A sweeper's brush head is set by hand to lean up to 15° left or right about a lengthwise axis, then clamped. This is the plate at the back of the head that makes the setting possible. Behind it stands a fixed plate, 100 mm wide and 112 mm high, with three tapped M10 holes in an upright row, 36 mm apart; the middle one is the axis. On its front stand two upright cheeks, 6 mm thick and 110 mm high, with 136.4 mm between them, and these carry the motor and brush. The brush loads it with up to 150 N m about the upright axis and 180 N m about the lean axis. It works in spray and grit, and 400 are needed a year.

Clamping needs flat faces and slots, so this is a flat plate, laser-cut from S355 that takes the cheeks' welds.

The middle bolt turns in a 10.2 mm hole. Above and below it, at 36 mm radius, curved slots 10.4 mm wide let the outer bolts travel 15° each way, and their ends stop the setting. With some 25 kN of tension each, the two outer bolts hold 2 × 25,000 × 0.15 × 0.036 = 270 N m by friction, above the 180 asked. Beside the slot a bare M10 head bears on only about 30 mm², and at some 840 MPa it digs into the S355 and loses that tension. So each outer bolt has a hardened washer, 20 mm across and 2 mm thick, which lowers the pressure on the plate to about 215 MPa. Under it, a bolt 16 mm long still reaches 8 mm into its tapped hole.

The plate is 6 mm thick. The 150 N m pulls one cheek off with about 1,050 N, some 63 mm from the bolt heads. Through the slots that bends the plate to roughly 116 MPa.

At 156.4 × 116 mm it stands 4 mm outside the cheeks and 3 mm above and below them, which leaves a ledge for the fillet welds.

The part in build123d (millimetres):

```python
"""Head fork."""

import math
from functools import cache
from build123d import *

X = Vector(1, 0, 0)
Y = Vector(0, 1, 0)


def facing(point, way):
    """A place at the point whose z axis looks that way."""
    way = Vector(way).normalized()
    across = Y if abs(way.X) > 0.9 else X
    return Location(Plane(point, x_dir=across - way * across.dot(way), z_dir=way))


def spots(way, xs, ys, zs):
    """A grid of places that all look one way: where screws bear, or holes begin."""
    row = lambda v: v if isinstance(v, (tuple, list)) else (v,)
    return [facing((x, y, z), way) for x in row(xs) for y in row(ys) for z in row(zs)]


def sunk(places, depth):
    return [at * Pos(0, 0, -depth) for at in places]


def pm(size):
    return (size, -size)


HEAD_ROLL = 15
ROLL_BOLT_R = 36
CRADLE_W = 68
FORK_T = 6
FORK_W = CRADLE_W + 0.2
ROLL_BOLTS = spots(-Y, 0, 0, (0, *pm(ROLL_BOLT_R)))
CUT = Mode.SUBTRACT
FLOOR = (Align.CENTER, Align.CENTER, Align.MIN)


def front_at(y):
    """Sketch plane with x and z as its axes; it extrudes toward -y."""
    return Plane.XZ.offset(-y)


def trace(plane, corners, closed=False):
    """Lines through corners (u, v), or (u, v, radius) where they are rounded."""
    points, runs = [Vector(c[0], c[1]) for c in corners], []
    for k, (corner, p) in enumerate(zip(corners, points)):
        back, on = (points[k - 1] - p).normalized(), (points[(k + 1) % len(points)] - p).normalized()
        radius, half = corner[2] if len(corner) > 2 else 0, math.acos(max(-1, min(1, back.dot(on)))) / 2
        reach = radius and radius / math.tan(half)
        runs.append([p + back * reach, p + (back + on).normalized() * (radius / math.sin(half) - radius), p + on * reach] if radius else [p])
    edges = []
    for run, following in zip(runs, runs[1:] + runs[:closed]):
        if len(run) == 3:
            edges.append(Edge.make_three_point_arc(*run))
        if (following[0] - run[-1]).length > 1e-5:
            edges.append(Edge.make_line(run[-1], following[0]))
    return plane * Wire(edges)


def outline(plane, corners):
    return plane * Face(trace(Plane.XY, corners, True))


def rect(u0, u1, v0, v1, radius=0):
    return [(u0, v0, radius), (u1, v0, radius), (u1, v1, radius), (u0, v1, radius)]


def slab(plane, thickness, corners, mode=Mode.ADD):
    """Extrudes an outline from its plane."""
    extrude(outline(plane, corners), amount=thickness, dir=plane.z_dir, mode=mode)


def rod(places, diameter, length, mode=Mode.ADD):
    """Cylinders that stand on the places."""
    with Locations(*places):
        Cylinder(diameter / 2, length, align=FLOOR, mode=mode)


def through(places, diameter, reach=30):
    """Holes that go both ways from the places."""
    rod(sunk(places, reach), diameter, 2 * reach, CUT)


def arc_slot(plane, radius, start, end):
    """A slot round the plane's origin in which an M10 bolt travels between two angles."""
    with BuildSketch(plane) as slot:
        SlotArc(Edge.make_circle(radius, start_angle=start, end_angle=end), 10.4)
    extrude(slot.sketch, amount=100, both=True, mode=CUT)


@cache
def make_head_fork():
    with BuildPart() as back:
        slab(front_at(0), FORK_T, rect(*pm(FORK_W + FORK_T + 4), *pm(58), 4))
        through(ROLL_BOLTS[:1], 10.2, FORK_T)
        for middle in (90, 270):  # the outer bolts clamp on hardened washers 20 x 2, which bridge these slots
            arc_slot(front_at(0), ROLL_BOLT_R, middle - HEAD_ROLL, middle + HEAD_ROLL)
    return back.part


result = make_head_fork()
```
